Two angular-contact bearings sit side by side in a steel holder, and their outer rings must be clamped from behind. Measure from the bearings' rear face.

The holder's 13 seat ends at that face. A 14.25 relief follows, then an M15 × 0.75 thread from 1.5 to 4.5, where the holder ends. Bearing pairs may be up to 0.5 narrower than nominal, and the clamp must still work. The outer ring's face runs from 10.3 to 13 across.

A hexagon nut turns with the shaft inside this piece, 9.2 over its corners and 6 long. It is already tight when this piece goes in. Behind the holder there is room to 6.5.

Rearward thrust ends here: 466 N in use and about 1,150 N in a crash. It must be possible to tighten it from the rear. Annual quantity 1,500.

The thread starts 1.5 behind the bearings, so a plain threaded disc would run out of thread before it touched them. I make a ring nut with a nose, turned from free-cutting steel and blackened.

The nose is 12.8 across and 2.3 long. It crosses the relief and, being smaller than 13, can follow a narrow bearing pair into the seat. With a nominal pair, 0.8 of the holder's thread is left ahead of the nut, enough for 0.5 of variation.

The threaded part is 2.8 long. About 1.9 of it engages fully, some 2.5 turns. That gives roughly 42 mm² in shear, or 27 MPa in a crash.

The 10.5 bore clears the turning nut by 0.65 a side and still leaves the nose a full ring to press on. Four slots, 2 wide and 1.2 deep, take a peg spanner. The ring stands 0.6 proud of the holder.

CAD program (CadQuery, mm):

```python
"""Bearing retainer. A ring nut for a peg spanner: its nose reaches past the thread's run-out and clamps the outer rings."""

import cadquery as cq

EDGE_BREAK = 0.3
SHOULDER_BORE = 10.5
RETAINER_THREAD = 15
RETAINER_L = 5.1
RETAINER_NOSE_D, RETAINER_NOSE_L = 12.8, 2.3
PEG_SLOT_W, PEG_SLOT_DEEP = 2, 1.2

nose = cq.Workplane("XY").circle(RETAINER_NOSE_D / 2).extrude(RETAINER_NOSE_L)
thread = (
    cq.Workplane("XY", origin=(0, 0, RETAINER_NOSE_L))
    .circle(RETAINER_THREAD / 2)
    .extrude(RETAINER_L - RETAINER_NOSE_L)
    .faces("<Z")
    .edges()
    .chamfer(EDGE_BREAK)
)
peg_slots = (
    cq.Workplane("XY", origin=(0, 0, RETAINER_L))
    .polarArray(RETAINER_THREAD / 2, 0, 360, 4)
    .rect(RETAINER_THREAD / 2, PEG_SLOT_W)
    .extrude(-PEG_SLOT_DEEP)
)
retainer = (
    nose.union(thread)
    .faces("<Z")
    .workplane(origin=(0, 0, 0))
    .hole(SHOULDER_BORE)
    .cut(peg_slots)
)

result = retainer
```
